A piezo stack is squeezed in its frame by a pointed screw, which would crack the ceramic if it touched it. This part goes between them. 1,600 a year.

- Stack end: 5 × 5 mm, flat; the part is glued to it.
- From the stack's end to the floor of the frame's seat is 8.2 mm. The seat is a straight slot 5.2 mm wide and 1 mm deep, open at both sides, and it must keep the part from turning.
- Screw: M3, coming through the middle of the seat floor, with a 90° cone ending in a flat 0.75 mm across. It pushes with up to 380 N at rest and about 570 N at the stack's full stroke, must stay centred, and must be free to lift off.
- Range −20 to 80 °C.

The screw's force has to reach the ceramic as an even pressure, so the part is a solid steel block, 5 × 5 × 8 mm. It reaches 0.8 mm into the seat, with 0.1 mm of play a side, and the square shape stops it turning. The remaining 0.2 mm keeps it off the seat floor, so all the force goes through the screw.

A 90° dimple, 2.2 mm across, matches the cone and centres it. A 1 mm hole at its bottom clears the flat tip, so the cone bears on its flank. That ring has a projected area of 3 mm², and the 570 N at full stroke gives about 190 MPa, which 420 stainless carries even annealed, when it yields at about 345 MPa.

Square bar is sawn to length with stock left on. Both ends are then ground flat for the glue line, and the dimple is drilled last.

CAD program (OpenSCAD, mm):

```openscad
// End piece.

$fn = 96;

STACK = 5;
// takes the point of the preload screw
END_PIECE = 8;
DIMPLE = 2.2;
DIMPLE_HOLE = 1;
DIMPLE_DEPTH = 1.5;

eps = 0.01;

// blind hole with a 90 degree countersink, down from z = 0
module dimple() {
    sink = (DIMPLE - DIMPLE_HOLE) / 2;
    rotate_extrude()
        polygon([
            [0, -DIMPLE_DEPTH],
            [DIMPLE_HOLE / 2, -DIMPLE_DEPTH],
            [DIMPLE_HOLE / 2, -sink],
            [DIMPLE / 2 + eps, eps],
            [0, eps]
        ]);
}

difference() {
    translate([-STACK / 2, -STACK / 2, -END_PIECE])
        cube([STACK, STACK, END_PIECE]);
    dimple();
}
```
